Handles for the door of a benchtop vacuum chamber: two on each door, 400 a year. Operators pull the door open about 30 times a day, with one gloved hand.

The door is a 14 mm aluminium plate, 178 mm square. Each handle stands upright, 71.5 mm to the left or right of the door's middle. For each there are two blind holes in the front face, 8.3 mm across and 11 mm deep, 71 mm apart and centred on the door's height. The back of the door is under vacuum at that place, so nothing may go through.

Opening takes less than 30 N. Someone will also lean on the open door, so take 100 N in any direction, anywhere on the grip. The window's frame reaches 46.5 mm from the door's middle; leave it free.

The room is clean and dry, and the door is wiped with isopropanol.

With only two blind holes to hold on to, the simplest handle is a bent rod whose legs go straight into them. I use 8 mm rod in stainless steel 304, polished, which stands wiping and needs no coat.

The legs are bonded with epoxy, as a screw from behind would open a leak into the vacuum. Each sits 11 mm deep, with 0.15 mm all round for the glue. At 2 MPa the pair holds 2 x 3.14 x 8 x 11 x 2 = 1,100 N.

The grip's axis is 28.5 mm in front of the door. That leaves 24.5 mm behind the rod and 63 mm between the legs for gloved fingers. The bends have a radius of 15 mm at the rod's axis.

If all of the 100 N comes sideways on one leg, its moment at the door is 2,850 N mm. An 8 mm rod then sees 2,850 / 50 = 57 MPa, against a yield of 205.

CAD program (build123d, mm):

```python
"""Door handle."""

from build123d import *

HANDLE_ROD = 8
HANDLE_SPAN = 71
HANDLE_PROUD = 28.5
HANDLE_R = 15
HANDLE_SEAT = 11


def bow(rod, span, proud, r, seat=0):
    """A handle of bent rod that stands on z = 0, its legs apart along y."""
    with BuildLine(Plane.YZ) as path:
        FilletPolyline((-span / 2, -seat), (-span / 2, proud), (span / 2, proud), (span / 2, -seat), radius=r)
    with BuildSketch(Plane((0, -span / 2, -seat))) as section:
        Circle(rod / 2)
    sweep(section.sketch, path.line)


with BuildPart() as handle:
    bow(HANDLE_ROD, HANDLE_SPAN, HANDLE_PROUD, HANDLE_R, HANDLE_SEAT)

result = handle.part
```
